Catch on the lid of a centrifuge, which a sprung pawl holds shut. Datum: the pawl's pivot, x right, y up.

It hangs from a stainless striker plate, 2 mm thick, whose underside is at y 65 with the lid shut. A slot of 8.2 x 4.2 in that plate, centred at x 6, receives it; the plate's upper face must stay flat. On the way down it passes an opening from x −7 to 15, 7.6 mm wide, and has to push the pawl aside by itself. The pawl's tooth, 3 thick, then closes at y 40.5, between x −3.5 and 2. A switch roller at x 5.3 must be pressed down to y 32.

A steel frame with its top at y 50 begins at x 10.7. It should stop the lid before the switch bottoms, which happens about 1 mm further down. Loads: 370 N up, 340 N down. Wet with spills at times; 2,000 a year.

A flat profile does every job here, so the hook is laser cut from 4 mm stainless 304, which suits spills and welds to the plate.

The stem is 8 mm wide, from x 2 to 10. Its barb reaches x −2, so the tooth overlaps it by 4 mm, centred over the pivot. The pull acts 6 mm from the stem's middle: 370 x 6 / 42.7 + 370 / 32 = 64 MPa, far below the yield of about 210. A bevel from the barb down to the foot pushes the pawl aside.

The foot ends at y 32 on the roller. At y 50.6 the stem widens by 2.5 mm to form a heel, which lands on the frame after 0.6 mm of further travel and saves the switch.

The tab on top enters the slot by 1.8 mm of the plate's 2, so the weld can stay below the upper face. The part is passivated after welding.

CAD program (OpenSCAD, mm):

```openscad
// Hook. Its tab is welded into the striker plate. Its heel lands on the lock frame before its foot bottoms the switch.

$fn = 96;

WALL = 3;
Z_DECK = 225;
Z_PLATE = 239;
STRIKER = [48, 22, 2];
LOCK_Z = 172;
HOOK_T = 4;
LOCK_TOP = Z_DECK - WALL - LOCK_Z;
CATCH_Y = 40.5;
BARB_X = -2;
HOOK_FOOT = 32;
STEM = [2, 10];
OVERTRAVEL = 0.6;

left = STEM[0];
right = STEM[1];
root = Z_PLATE - STRIKER[2] - LOCK_Z;
catch = CATCH_Y - 0.05;
heel = LOCK_TOP + OVERTRAVEL;

module hook() {
    linear_extrude(height = HOOK_T, center = true)
        polygon([
            [left + 1, HOOK_FOOT],
            [right - 1.5, HOOK_FOOT],
            [right, HOOK_FOOT + 4],
            [right, heel],
            [right + 2.5, heel],
            [right + 2.5, root],
            [right, root],
            [right, root + 1.8],
            [left, root + 1.8],
            [left, root],
            [left - 3, root],
            [left - 3, root - 1],
            [left, root - 6],
            [left, catch],
            [BARB_X, catch],
            [BARB_X, catch - 1.5]
        ]);
}

hook();
```
